This part sounds the notes of a music box as pins on a turning drum pluck it. Origin: the drum's axis, at the front end of its shell; x right, y back, z up.

- Notes from front to back: G6, F#6, E6, D6, D6, C6, C6, B5, B5, A5, G5, G5, F#5, E5, E5, D5, C5, B4, each within 20 cents.
- Their pin tracks lie at y = 1.4 to 18.4, 1 mm apart. Pins are 0.8 mm wide, reach a radius of 7.98 and rise on the drum's left side.
- Lift per pluck is 0.3 to 0.45 mm. Backward turning can bend a tongue 0.7 mm.
- The seat is at z = 1.4. Its edge runs from x = -22.7 at y = 2.9 to -29.2 at the last track.
- Two M3 screws stand at (-27.7, 5.8) and (-31.3, 15.1). A fence faces forward at y = 18.7.
- The thinnest saw is 0.4 mm.
- 100,000 a year.

1. Eighteen springs that must keep their pitch call for hardened steel in one piece. O1 tool steel, 1.5 mm thick, is blanked, relieved from below by a disc cutter, slit and then hardened.
2. The 0.4 mm saw leaves teeth 0.6 mm wide, so a pin clears the next tooth by 0.3 mm.
3. Pitch falls with a longer, thinner spring and a heavier end. The teeth lengthen along the slanted seat edge. Their springs thin from 0.415 mm in the treble to 0.275 mm in the bass, and the weights beyond them are 0.5 to 0.91 mm thick.
4. The tips are bevelled at 45 degrees to 0.2 mm. They overlap the pins by 0.14 mm and are lifted 0.38 mm.
5. The weights are ground last, while each tooth is sounded, because the drawn sizes alone don't assure 20 cents.
6. Holes of 3.4 mm let the comb slide 0.2 mm each way along the fence to set the lift.

CAD program (FreeCAD, mm):

```python
"""Comb, with its top face at z = 0. The brief's datum lies at (10, -14.2, -2.9) here.
DRUM_Z and COMB_Z are heights above the underside of the movement's bedplate."""

from math import hypot, sqrt
import FreeCAD as App
import Part
from FreeCAD import Vector

DRUM_X = 10
DRUM_Z = 13.6
SHELL_D = 15
PIN_D, PIN_H = 0.8, 0.48
COMB_X, COMB_Y, COMB_Z, COMB_T, COMB_CORNER = -25.1, -13.1, 16.5, 1.5, 2.2
COMB_SCREWS, COMB_HOLE = [(-17.7, -8.4), (-21.3, 0.9)], 3.4  # the play round the M3 screws sets the lift
PITCH, ROOT_X, ROOT_STEP = 1, -11.9, 0.42
SLOT = 0.4  # the thinnest slitting saw
RELIEF_R = 5
SPRING_X, SPRING_STEP, WEIGHT_X, WEIGHT_STEP = -10.6, 0.18, -2.8, 0.15
TIP_T, LIFT = 0.2, 0.38  # the tips are bevelled from below at 45 degrees
TIP_X = round(DRUM_X - sqrt(hypot(SHELL_D / 2 + PIN_H, PIN_D / 2) ** 2 - (COMB_Z - TIP_T + LIFT - DRUM_Z) ** 2), 2)
TEETH = [  # from the front: note (69 is A 440), thickness of the spring and of the weight, beats at which it sounds
    (91, 0.415, 0.52, (0, 5)), (90, 0.4, 0.5, (2, 7, 15)), (88, 0.38, 0.52, (4, 9, 13)),
    (86, 0.355, 0.51, (1, 6)), (86, 0.375, 0.57, (3, 11, 15)), (84, 0.35, 0.57, (8,)),
    (84, 0.37, 0.65, (12,)), (83, 0.365, 0.67, (0, 5, 10)), (83, 0.385, 0.76, (1, 7)),
    (81, 0.36, 0.76, (2, 14)), (79, 0.335, 0.74, (0, 9, 13)), (79, 0.35, 0.82, (4, 10)),
    (78, 0.345, 0.85, (3, 6, 14)), (76, 0.32, 0.82, (8, 12)), (76, 0.335, 0.91, (4,)),
    (74, 0.31, 0.87, (2, 11, 14)), (72, 0.287, 0.84, (8, 12)), (71, 0.275, 0.79, (6, 10))]
COMB_W = len(TEETH) * PITCH - SLOT
COMB_BACK = COMB_Y + COMB_W
COMB_OUTLINE = [(COMB_X + COMB_CORNER, COMB_Y), (TIP_X, COMB_Y), (TIP_X, COMB_BACK), (COMB_X, COMB_BACK), (COMB_X, COMB_Y + COMB_CORNER)]


def track(i):
    """The middle of tooth i and of its track of pins."""
    return COMB_Y + (PITCH - SLOT) / 2 + i * PITCH


def root(y):
    """The slanted line on which the teeth begin."""
    return ROOT_X - ROOT_STEP * (y - track(0)) / PITCH


def spring_ends(i):
    """Where the flat of tooth i's spring begins and ends."""
    return SPRING_X - i * SPRING_STEP, WEIGHT_X - i * WEIGHT_STEP


outline = Part.makePolygon([Vector(x, y, -COMB_T) for x, y in COMB_OUTLINE + COMB_OUTLINE[:1]])
comb = Part.Face(outline).extrude(Vector(0, 0, COMB_T))
tip_edges = [e for e in comb.Edges
             if abs(e.CenterOfMass.x - TIP_X) < 1e-5 and abs(e.CenterOfMass.z + COMB_T) < 1e-5]
comb = comb.makeChamfer(COMB_T - TIP_T, tip_edges)
comb = comb.cut([Part.makeCylinder(COMB_HOLE / 2, COMB_T, Vector(x, y, -COMB_T)) for x, y in COMB_SCREWS])

for i, (_, spring, weight, _) in enumerate(TEETH):
    start, end = spring_ends(i)
    y = track(i) - PITCH / 2
    z = -spring - RELIEF_R
    d = RELIEF_R * sqrt(0.5)
    a, b = Vector(start - RELIEF_R, y, z), Vector(start, y, -spring)
    c, e = Vector(end, y, -spring), Vector(end + RELIEF_R, y, z)
    profile = Part.Wire([
        Part.Arc(a, Vector(start - d, y, z + d), b).toShape(),
        Part.LineSegment(b, c).toShape(),
        Part.Arc(c, Vector(end + d, y, z + d), e).toShape(),
        Part.LineSegment(e, a).toShape(),
    ])
    spring_relief = Part.Face(profile).extrude(Vector(0, PITCH, 0))
    weight_relief = Part.makeBox(TIP_X - end, PITCH, COMB_T, Vector(end, y, -weight - COMB_T))
    comb = comb.cut(spring_relief).cut(weight_relief)

gaps = [track(i) + PITCH / 2 for i in range(len(TEETH) - 1)]
slots = [Part.makeBox(-COMB_X, SLOT, COMB_T, Vector(root(y), y - SLOT / 2, -COMB_T)) for y in gaps]

result = comb.cut(slots).removeSplitter()
Part.show(result)
```
